Upper half of a server sled's port face, which holds two PCIe cards lying flat, 0.7 kg each. Datum: the sled's lower left front corner, x right, y rear, z up, mm.

Needs:
- Slots centred at z=72.7 and 52.4. Bracket flanges seat from the left on a face at x=10.2, M3 screw at y=-5.5, 9.3 below the slot's centre. Tongues, 10.2 wide, end at x=130.
- The flanges and screws are hidden from the front; nothing passes y=-20. A side cover's edge meets the panel at x=0, y=-11.3.
- Bottom z=41.2, or 38.2 in front of the face, over a panel with its top at z=40.6 and a slot 6.8x1.3 at (20,7). Conductive foam 132x3.2 at (93,3.3) fills the gap between them.
- Right wall, inner face x=166.2: flush 2.5 rivets (y,z) (5,49.5) (5,71.5) (14.5,71.5) (32,71.5).
- Top z=83.25, with a land for foam 78x9 at (69.5,10.5).
- A riser's strip, 1.0 thick, top z=82.45, x 111–125, ends here with a flush M2.5 screw at (118.2,14); its web, x 124.2–125.2, drops down from there.
- Air enters; vents at most 5 wide.
- A bezel needs a 3.2 hole at (x,z) (158.4,72.5).
- 12,000 a year.

Card brackets need a seat in front of the face, so the left end of the sheet is bent forward into a box, the ear, 16 deep. Its wall at x = 10.2 is the seat, and its front hides flanges and screws. Drawn collars double the thread there to 1.6, three turns of M3.

The sheet is galvanised steel 0.8 from a progressive die, bare metal where foam and brackets must make contact. Two openings, 13.2 high, show the brackets. At x = 124 pairs of bent tabs stand 12 apart and guide the tongues.

The top edge is bent back as a land for the foam. Part of it is pressed down to z = 81.45, so the riser's strip lies in it, 0.8 below the land, and a cut beside it lets the web drop in. At the bottom a tab 6 wide goes down into the lower panel's slot and lines up the two faces. Flanges on the right wall take the four rivets.

Vents of 4 mm fill the right part, and smaller ones the bar between the slots and the lower bend.

CAD program (FreeCAD, mm):

```python
"""Upper panel."""

import math

import FreeCAD as App
import Part
from FreeCAD import Vector

WIDTH = 167.2
HEIGHT = 83.25
THICK, THIN = 1.0, 0.8  # the right wall and the riser's strip; this panel
UPPER_WALL = 76.5
SEAM, TAB, RIVET_Y = 41.2, 9.5, 5  # the seam between the two panels holds a gasket
RIVET_HOLE = 2.6
FLAT_D = 2.5
PANEL_RIVETS = [(RIVET_Y, 49.5), *[(y, 71.5) for y in (RIVET_Y, 14.5, 32)]]
FACE_KEY, FACE_KEY_W = (20, 7), 6  # (x, y) of the tab that drops from the upper panel into the lower one
VENT, VENT_R, VENT_PITCH, SLOT_VENT_PITCH = 4, 0.8, 5, 5.5
UPPER_VENTS = ((131.6, 78.7), ["######<", "#####", "#####vv", "#######", "#######", "#######", "#######"])
BEZEL_HOLE = 3.2
SLOT_PITCH = 20.32
SLOTS = [72.7 - SLOT_PITCH * i for i in range(2)]
EAR_X, EAR_Y, EAR_Z = 11, -16, (38.2, 78.8)
EAR_RETURN = -11.5  # y; here the ear's left edge butts on the side cover, which so backs the panel
BLANK_SCREW = (-5.5, -9.3)  # y, and z from the slot's middle
BAR_RIB = (68.6, 101, 4.7, 0.3)  # wide enough for its vents to lie in its top
GUIDE_X, GUIDE_W, GUIDE_ROOT = 124.2, 2.8, 7.6
WEB_X = 125.2
STRIP_X = 111.3
STRIP_TOP = HEIGHT - THIN
STRIP_SCREW = (118.2, 14)
STRIP_SEAT = STRIP_TOP - THICK  # the strip's end lies in a recess of the panel's top flange


def at(axis, u, v, w):
    """The point (u, v) of the plane across an axis, at w along that axis."""
    return {"x": Vector(w, u, v), "y": Vector(u, w, v), "z": Vector(u, v, w)}[axis]


def extruded(axis, span, wire):
    return Part.Face(wire).extrude(at(axis, 0, 0, span[1] - span[0]))


def block(x, y, z):
    return Part.makeBox(x[1] - x[0], y[1] - y[0], z[1] - z[0], Vector(x[0], y[0], z[0]))


def closed_wire(axis, w, outline):
    """A closed wire through an outline of (u, v) or (u, v, corner radius)."""
    points = [at(axis, p[0], p[1], w) for p in outline]
    corners = []
    for i, p in enumerate(outline):
        point, radius = points[i], p[2] if len(p) == 3 else 0
        if not radius:
            corners.append((point,))
            continue
        back = (points[i - 1] - point).normalize()
        ahead = (points[(i + 1) % len(points)] - point).normalize()
        half = back.getAngle(ahead) / 2
        trim = radius / math.tan(half)
        middle = (back + ahead).normalize() * (radius / math.sin(half) - radius)
        corners.append((point + back * trim, point + middle, point + ahead * trim))
    edges = []
    for corner, following in zip(corners, corners[1:] + corners[:1]):
        if len(corner) == 3:
            edges.append(Part.Arc(*corner).toShape())
        edges.append(Part.LineSegment(corner[-1], following[0]).toShape())
    return Part.Wire(edges)


def rectangle(u, v, length, width, radius=0):
    a, b = length / 2, width / 2
    return [(u + i * a, v + j * b, radius) for i, j in ((-1, -1), (1, -1), (1, 1), (-1, 1))]


def prism(axis, span, outline):
    """An outline of (u, v) or (u, v, corner radius), extruded from span[0] to span[1]."""
    return extruded(axis, span, closed_wire(axis, span[0], outline))


def pattern(axis, span, places, size, radius=0):
    """Round (size is a diameter) or rectangular holes, or bosses."""
    solids = []
    for u, v in places:
        if isinstance(size, tuple):
            solids.append(prism(axis, span, rectangle(u, v, *size, radius)))
        else:
            circle = Part.Circle(at(axis, u, v, span[0]), at(axis, 0, 0, 1), size / 2)
            solids.append(extruded(axis, span, Part.Wire(circle.toShape())))
    return Part.makeCompound(solids)


def fold(axis, span, path, t):
    """Sheet bent along a path through the middle of its thickness; t is also the inner radius."""
    points = [Vector(*p, 0) for p in path]
    normals = [(b - a).normalize().cross(Vector(0, 0, 1)) for a, b in zip(points, points[1:])]
    sides = {1: [], -1: []}
    for point, before, after in zip(points, normals[:1] + normals, normals + normals[-1:]):
        mitre, turn = (before + after) * (t / 2 / (1 + before.dot(after))), before.cross(after).z
        for side, outline in sides.items():
            radius = [t + t * (turn * side > 0)] if abs(turn) > 0.01 else []
            corner = point + mitre * side
            outline.append((corner.x, corner.y, *radius))
    return prism(axis, span, sides[1] + sides[-1][::-1])


def emboss(y, u, v, length, width, rise, radius):
    """A flat top with walls at 45 degrees, raised towards the front."""
    foot = closed_wire("y", y, rectangle(u, v, length + 2 * rise, width + 2 * rise, radius + rise))
    flat = closed_wire("y", y - rise, rectangle(u, v, length, width, radius))
    return Part.makeLoft([foot, flat], True, True)


def vents(corner, rows, row_pitch):
    half, shift = VENT / 2, VENT / 4
    kinds = {"#": (0, 0, VENT, VENT), "v": (0, -shift, VENT, half), "<": (-shift, 0, half, VENT)}
    holes = []
    for kind, (dx, dz, *size) in kinds.items():
        places = [
            (corner[0] + i * VENT_PITCH + dx, corner[1] - j * row_pitch + dz)
            for j, row in enumerate(rows)
            for i, c in enumerate(row)
            if c == kind
        ]
        holes.append(pattern("y", (0, THIN), places, tuple(size), VENT_R))
    return holes


def collars(panel, axis, face, rise, places, d):
    """Drawn from the sheet, as high as it is thick, and tapped."""
    panel = panel.fuse(pattern(axis, (face, face + rise), places, d + abs(rise)))
    return panel.cut(pattern(axis, (face - rise, face + rise), places, d))


m, bend, face = THIN / 2, 2 * THIN, (0, THIN)
right, top, bar_z = WIDTH - THICK, HEIGHT - THIN / 2, sum(SLOTS) / 2
low, high, seat, (key_x, key_y) = SEAM + bend, HEIGHT - bend, STRIP_SEAT - m, FACE_KEY

# the ear: a box in front of the face that hides the card brackets' flanges
panel = fold("z", (EAR_Z[0], high), [(15, m), (EAR_X - m, m), (EAR_X - m, EAR_Y + m), (m, EAR_Y + m), (m, EAR_RETURN)], THIN)
panel = panel.cut(prism("x", (0, 16), [(EAR_Y, EAR_Z[1] - bend), (-9, EAR_Z[1] - bend), (-4, high), (EAR_Y, high)]))
panel = panel.cut(block((0, 16), (-THIN, TAB), (EAR_Z[0], low)))
panel = panel.fuse(fold("x", (bend + 0.3, EAR_X - bend - 0.3), [(EAR_Y + m, 74), (EAR_Y + m, EAR_Z[1] - m), (-9.5, EAR_Z[1] - m)], THIN))

panel = panel.fuse(block((13, right - bend), face, (low, high)))
panel = panel.fuse(fold("x", (16.5, right - bend - 0.4), [(m, 45), (m, SEAM + m), (5, SEAM + m)], THIN))
panel = panel.fuse(fold("x", (key_x - FACE_KEY_W / 2, key_x + FACE_KEY_W / 2), [(3, SEAM + m), (key_y, SEAM + m), (key_y, SEAM - 5)], THIN))
panel = panel.fuse(fold("x", (15.7, right - bend - 0.4), [(m, 79), (m, top), (5, top)], THIN))
panel = panel.fuse(prism("z", (HEIGHT - THIN, HEIGHT), [(15.7, 2), (right - bend, 2), (right - bend, 38.2), (157.2, 38.2, 4), (139, 19, 6), (15.7, 19, 2)]))
# the riser's web drops through here
panel = panel.cut(prism("z", (HEIGHT - THIN, HEIGHT), [(STRIP_X - 1.5, 4), (WEB_X - 2, 4), (WEB_X - 2, 2.4), (WEB_X + 0.6, 2.4), (WEB_X + 0.6, 20), (STRIP_X - 1.5, 20)]))
panel = panel.fuse(fold("x", (STRIP_X - 0.5, WEB_X - 2), [(3, top), (5.5, top), (5.5 + top - seat, seat), (19, seat)], THIN))
panel = collars(panel, "z", STRIP_SEAT - THIN, -THIN, [STRIP_SCREW], FLAT_D)
panel = panel.fuse(fold("y", (2.5, 37.5), [(161, top), (right - m, top), (right - m, 67)], THIN))
panel = panel.cut(block((right - THIN, right), (2, TAB + 0.8), (66, UPPER_WALL + 0.3)))
panel = panel.fuse(fold("z", (44, UPPER_WALL - 0.5), [(161, m), (right - m, m), (right - m, TAB)], THIN))

for z in SLOTS:
    panel = panel.cut(block((EAR_X - THIN, 115.6), (-1.3, THIN), (z - 6.6, z + 6.6)))
    for side in (-1, 1):  # tabs that guide the bracket's tongue
        root = z + side * GUIDE_ROOT
        panel = panel.cut(pattern("y", face, [(GUIDE_X, root - side * 1.6)], (2 * GUIDE_W, 4.2), 0.5))
        panel = panel.fuse(
            fold("x", (GUIDE_X - GUIDE_W / 2, GUIDE_X + GUIDE_W / 2), [(m, root + side), (m, root - side * 1.2), (2.4, root - side * 1.2)], THIN)
        )

panel = panel.fuse(emboss(0, BAR_RIB[0], bar_z, *BAR_RIB[1:], 2))
panel = panel.cut(emboss(THIN, BAR_RIB[0], bar_z, *BAR_RIB[1:], 2))
panel = panel.cut(pattern("y", (-1, THIN), [(30.4 + 6 * i, bar_z) for i in range(14)], (VENT, 3), VENT_R))
# vents through the lower bend
panel = panel.cut(pattern("z", (SEAM, low + 0.5), [(21.6 + VENT_PITCH * i, 1) for i in range(20)], (VENT, 3)))
panel = panel.cut(vents(*UPPER_VENTS, SLOT_VENT_PITCH))
panel = panel.cut(pattern("y", face, [(158.4, 72.5)], BEZEL_HOLE))
# three turns of M3, as card frames have
panel = collars(panel, "x", EAR_X, THIN, [(BLANK_SCREW[0], z + BLANK_SCREW[1]) for z in SLOTS], 3)
panel = panel.cut(pattern("x", (right - THIN, right), PANEL_RIVETS, RIVET_HOLE))

result = panel.removeSplitter()
Part.show(result)
```
